A lightning rod on top of a mast steps down from a tube to a thin solid bar. This piece joins the two and closes the tube against rain.

- Tube: upright, 34 mm outside, 28 mm inside, cut square at the top.
- A 12 mm vent in the tube's wall, centred 52 mm below its top, must stay open inside.
- Bar: 16 mm in diameter, on the tube's axis. It stands 910 mm above this piece.
- Gust of 1 kPa on the bar, from any side: 15 N, acting 455 mm up.
- Lightning passes through it: at least 50 mm² of steel at every height.
- No ledge on which water can stand.
- Both joints are permanent.
- Outdoors, 60 a year.

Everything here is round and on one axis, so the plug is turned from S235 bar and welded to both neighbours.

The spigot is 27.8 mm across, 0.2 mm under the tube's bore, and reaches 40 mm down. The vent's upper edge lies 46 mm down, so it stays clear by 6 mm.

A collar as wide as the tube sits on its end and sets the height. The plug rises 20 mm above the tube, first straight for 5 mm and then as a cone down to 22 mm across. Rain runs off the cone, and its top leaves nearly 3 mm round the bar for a weld.

The bore is 16.25 mm and runs right through, so the bar is held over 60 mm. Its play lets the bar lean by 0.25 / 60, which is 4 mm at its upper end.

The thinnest section, at the top of the cone, has 173 mm² of steel, over three times what the lightning path needs.

The part in CadQuery (millimetres):

```python
"""Rod plug."""

import cadquery as cq

SPIGOT_PLAY = 0.2  # of turned pieces that are welded in
ROD_D = 34
ROD_T = 3
TIP_D = 16
PLUG_IN, PLUG_OUT, PLUG_BORE = 40, 20, 16.25


def turned(*outline):
    """Revolves (radius, z) corners about z."""
    return cq.Workplane("XZ").polyline(outline).close().revolve(360, (0, 0), (0, 1))


spigot, bore = (ROD_D - SPIGOT_PLAY) / 2 - ROD_T, PLUG_BORE / 2
cap = [(ROD_D / 2, 0), (ROD_D / 2, PLUG_OUT / 4), (TIP_D / 2 + ROD_T, PLUG_OUT), (bore, PLUG_OUT)]

result = turned((bore, -PLUG_IN), (spigot - 1, -PLUG_IN), (spigot, 1 - PLUG_IN), (spigot, 0), *cap)
```
